Over the burner of a treatment robot goes a cover that staff take off for every new plug, and that keeps the burner and its lid in place if the head tilts; 200 a year are needed. With z = 0 on the head's top face and on the burner's axis, it fits over a collar 98 mm in diameter and 21 mm high; a ball catch with an M8 × 1 thread and 20 N of spring force sits in it at z = 15.5, and an M3 thumb screw passes through it into the collar at z = 5.5, 80 degrees anticlockwise from the catch as seen from above. Inside, a handle 18 mm across on the axis reaches z = 46.8 and a second, 12 mm across and 38 mm off the axis, reaches z = 41.8; metal below is at 110 °C, and the burner weighs about 0.5 kg.

The cover is round, sits over hot metal and holds a fine thread, so I turn it from 6061 and paint it. A formed plastic dome would hold the catch's thread less well and would sit close to parts at 110 °C.

Its bore is 98.4 mm, 0.2 mm clear of the collar all round, so it pushes on easily. The wall is 3.8 mm, which gives the M8 × 1 catch over three turns without a boss. That makes it 106 mm across.

The dome is 52 mm high, with its ceiling at z = 48.2. This is 1.4 mm above the middle handle, so the lid can hardly lift when the head tilts. The outer edge is rounded by 22 mm and the inner one by 18.2 mm, which still clears the handle near the wall.

The screw's hole is a plain 3.4 mm. Both holes are drilled in one jig, so the catch and the screw meet their places on the collar together.

CAD program (FreeCAD, mm):

```python
"""Dome."""

import math
import FreeCAD as App
import Part
from FreeCAD import Vector

HEAD_TOP = 39
COLLAR_D = 98
DOME_D = 106
DOME_HEIGHT = 52
DOME_ROUND = 22
DOME_WALL = 3.8
DOME_SCREW = (-80, 44.5)
DOME_CATCH = (200, 54.5)
CLEAR = {2.5: 2.9, 3: 3.4, 4: 4.5, 5: 5.5, 6: 6.6, 8: 9}


def polar(r, angle, z):
    return Vector(r * math.cos(math.radians(angle)), r * math.sin(math.radians(angle)), z)


def radial(d, angle, z, hole_d, depth):
    """A through hole towards the axis, with 1 mm to spare at both ends."""
    return Part.makeCylinder(hole_d / 2, depth + 2, polar(d / 2 + 1, angle, z), polar(-1, angle, 0))


def rounded(r, top, size):
    """The arc that rounds the corner (r, top) of the section."""
    middle = size * (1 - math.sqrt(0.5))
    return Part.Arc(Vector(r, 0, top - size), Vector(r - middle, 0, top - middle), Vector(r - size, 0, top)).toShape()


outer_r = DOME_D / 2
inner_r = (COLLAR_D + 0.4) / 2
inner_top = DOME_HEIGHT - DOME_WALL
inner_round = DOME_ROUND - DOME_WALL
chamfer = 0.5

# Half the section, in the XZ plane
DOME_SECTION = Part.Face(Part.Wire([
    Part.makeLine(Vector(inner_r + chamfer, 0, 0), Vector(outer_r, 0, 0)),
    Part.makeLine(Vector(outer_r, 0, 0), Vector(outer_r, 0, DOME_HEIGHT - DOME_ROUND)),
    rounded(outer_r, DOME_HEIGHT, DOME_ROUND),
    Part.makeLine(Vector(outer_r - DOME_ROUND, 0, DOME_HEIGHT), Vector(0, 0, DOME_HEIGHT)),
    Part.makeLine(Vector(0, 0, DOME_HEIGHT), Vector(0, 0, inner_top)),
    Part.makeLine(Vector(0, 0, inner_top), Vector(inner_r - inner_round, 0, inner_top)),
    rounded(inner_r, inner_top, inner_round),
    Part.makeLine(Vector(inner_r, 0, inner_top - inner_round), Vector(inner_r, 0, chamfer)),
    Part.makeLine(Vector(inner_r, 0, chamfer), Vector(inner_r + chamfer, 0, 0)),
]))

# Threads are plain, at their major diameter.
DOME_HOLES = [
    radial(DOME_D, DOME_SCREW[0], DOME_SCREW[1] - HEAD_TOP, CLEAR[3], DOME_WALL),
    radial(DOME_D, DOME_CATCH[0], DOME_CATCH[1] - HEAD_TOP, 8, DOME_WALL),
]

piece = DOME_SECTION.revolve(Vector(0, 0, 0), Vector(0, 0, 1), 360)
for hole in DOME_HOLES:
    piece = piece.cut(hole)

result = piece
Part.show(result)
```
